- One of the two front legs of a miniature three-legged easel, to be painted black. 60 a year.
- Datum: the middle of the easel, on top of the 1 mm velvet that covers the deck. The easel's front plane leans back 7° and is 200 mm high along its slope.
- At the top the leg's inner face meets its partner's on the middle line. Below that a glued wedge, 8 mm thick, holds the inner faces 14.2° from the middle line.
- Foot: flat on the velvet, on an upright 2 mm dowel 52.9 mm from the middle that stands 5 mm out of the velvet, and so 6 mm out of the deck.
- Two glued slats cross the front face, with their top edges at 110 and 173 mm.
- Load: a brush touch of 0.1 N, up to 3.3 N on the canvas when someone pushes the painter's arm, and dusting.

Even with all 3.3 N at the middle of one leg, 3.3 × 206 / 4 = 170 N mm over 6 × 8² / 6 = 64 mm³ is under 3 MPa, so looks and glue faces set the section: 6 mm wide to look slender, and 8 mm deep to match the wedge. Beech holds crisp edges at this size and takes paint well. The leg is about 206 mm long on its middle line, which is 200/cos 14.2°. Its slanted ends make it 208.3 mm from tip to tip, so the strip is sawn to 210 mm before they are cut.

The foot takes a compound mitre, because the leg splays 14.2° and leans 7° at once. Cut so, it stands flat on the velvet. The top is cut square to the easel's middle line, so both legs finish level.

The dowel is upright and the leg is not, so the hole drifts across the leg by 1.4 mm over its 5.5 mm depth. At 52.9 mm the dowel enters about 0.7 mm inside the leg's middle and ends as far outside it. That leaves about 1.3 mm of wood on both sides. The hole is 2.05 mm wide and half a millimetre deeper than the dowel, for glue.

The model, in CadQuery:

```python
"""Far easel leg: the left one, seen from the front.

The origin is the middle of its foot, 53.6 mm from the easel's middle. z runs up along the leg, x outward and y to the front.
"""

import math
import cadquery as cq


def sin(angle):
    return math.sin(math.radians(angle))


def cos(angle):
    return math.cos(math.radians(angle))


EASEL_H, EASEL_SPAN, EASEL_LEAN = 200, 107, 7
EASEL_LEG_W, EASEL_LEG_D = 6, 8
DOWEL_IN = 5
DOWEL_OUT = 0.6
EASEL_SPLAY = math.degrees(math.atan2((EASEL_SPAN - EASEL_LEG_W) / 2, EASEL_H))
DOWEL_HOLE = 2.05

EASEL_FRAME = cq.Location((0, 0, 0), (1, 0, 0), EASEL_LEAN)  # the plane of the two front legs
EASEL_LEG_L = EASEL_H / cos(EASEL_SPLAY)
EASEL_LEG_PLACE = (
    EASEL_FRAME
    * cq.Location((EASEL_SPAN / 2 + EASEL_LEG_W / 2 * (1 / cos(EASEL_SPLAY) - 1), 0, 0))
    * cq.Location((0, 0, 0), (0, 1, 0), -EASEL_SPLAY)
)

# The level planes at the foot and the top, in the coordinates of the leg
easel_leg_foot = cq.Plane(EASEL_LEG_PLACE.inverse * cq.Location((EASEL_SPAN / 2 - DOWEL_OUT, 0, 0)))
easel_leg_top = cq.Plane(
    origin=(0, 0, EASEL_LEG_L),
    xDir=(0, 1, 0),
    normal=(sin(EASEL_SPLAY), 0, cos(EASEL_SPLAY)),
)

SPARE = 5  # extra length at each end, trimmed off at an angle

below_foot = cq.Workplane(easel_leg_foot).rect(30, 30).extrude(-2 * SPARE)
above_top = cq.Workplane(easel_leg_top).rect(30, 30).extrude(2 * SPARE)
dowel_hole = cq.Workplane(easel_leg_foot).circle(DOWEL_HOLE / 2).extrude((2 * DOWEL_IN + 1) / 2)

leg = (
    cq.Workplane("XY")
    .workplane(offset=-SPARE)
    .rect(EASEL_LEG_W, EASEL_LEG_D)
    .extrude(EASEL_LEG_L + 2 * SPARE)
    .cut(below_foot)
    .cut(above_top)
    .cut(dowel_hole)
)

result = leg
```
